A robot's face has two eyes, each a glossy black surround with a small window for the camera behind it. Distances are from the front of the face's recessed floor, which is 3 mm thick and has a 55 mm hole for each eye. The camera's lens is 14 mm across, on the hole's axis, and ends 13 mm ahead of that floor. A cover panel with a 55 mm hole has its front 6 mm ahead, and the head's outer edge is 19 mm ahead; the eye shouldn't stand out beyond it. Behind, a camera plate begins 10.7 mm back. The window is a glass disc, 15 mm by 1. The eye goes in from behind, sees warm, humid air, and bears only a child's finger. Twenty a year.

Small steps and a smooth gloss matter here and strength hardly does, so the dome is printed in resin and painted black.

A 66 mm flange, 2 mm thick, is bonded behind the floor and can't be pulled out through the 55 mm hole. The 54 mm bezel fills the hole and stands 1 mm proud of the cover panel. From there the dome rises to the level of the head's outer edge, with a 34 mm ring and an 18 mm lens rim, so it reads as an eye from a distance.

Inside, a cone narrows from 48 to 18 mm and ends 2 mm ahead of the lens. The bore is 13 mm: seen from the middle of the lens's front, it opens to about 52 degrees on each side. The glass lies flush in a seat 1 mm deep.

CAD program (build123d, mm):

```python
"""Eye dome. A black dome in a bezel, with a ring and a glazed lens rim; z = 0 is the face, level with the head's outer edge and 19 mm ahead of the recessed floor's front."""

from build123d import *

WALL = 3  # formed shells
GLUE = 0.2  # bond line
TRIM = 0.1  # bond line between the recessed floor and the flange
RECESS_DEPTH = 19
EYE_D = 54  # its bezel
EYE_BEZEL = (51, 12)  # where the dome rises from it: across, behind the face
EYE_RING = (34, 3.5, 0.6)  # a step in the dome: across, behind the face, deep
EYE_LENS = (18, 13, 1)  # the rim round the glass, level with the face: across, bore, high
EYE_GLASS = (15, 1)
EYE_HOLLOW = (48, 18, 4)  # across at the flange and at the camera's lens, and the wall before it
EYE_SEAT = RECESS_DEPTH + WALL + TRIM  # the flange is bonded behind the recess
EYE_FLANGE = (66, 2)
UP = (Align.CENTER, Align.CENTER, Align.MIN)

(foot, foot_z), (ring_d, ring_z, step), (rim, bore, rim_h) = EYE_BEZEL, EYE_RING, EYE_LENS
back = EYE_SEAT + EYE_FLANGE[1]
with BuildPart() as dome:
    with BuildSketch(Plane.XZ):
        with BuildLine():
            body = Polyline((rim / 2, -rim_h), (rim / 2, 0), (0, 0), (0, -back), (EYE_FLANGE[0] / 2, -back), (EYE_FLANGE[0] / 2, -EYE_SEAT), (EYE_D / 2, -EYE_SEAT),
                            (EYE_D / 2, -foot_z), (foot / 2, -foot_z))
            flank = RadiusArc(body @ 1, (ring_d / 2, -ring_z), -foot / 2)
            ledge = Polyline(flank @ 1, (ring_d / 2 - 2 * step, -ring_z), (ring_d / 2 - 2 * step, step - ring_z))
            RadiusArc(ledge @ 1, body @ 0, -ring_d)
        make_face()
    revolve(axis=Axis.Z)
    with Locations((0, 0, -back)):
        Cone(EYE_HOLLOW[0] / 2, EYE_HOLLOW[1] / 2, back - EYE_HOLLOW[2], align=UP, mode=Mode.SUBTRACT)
    CounterBoreHole(bore / 2, EYE_GLASS[0] / 2 + GLUE, EYE_GLASS[1])

result = dome.part
```
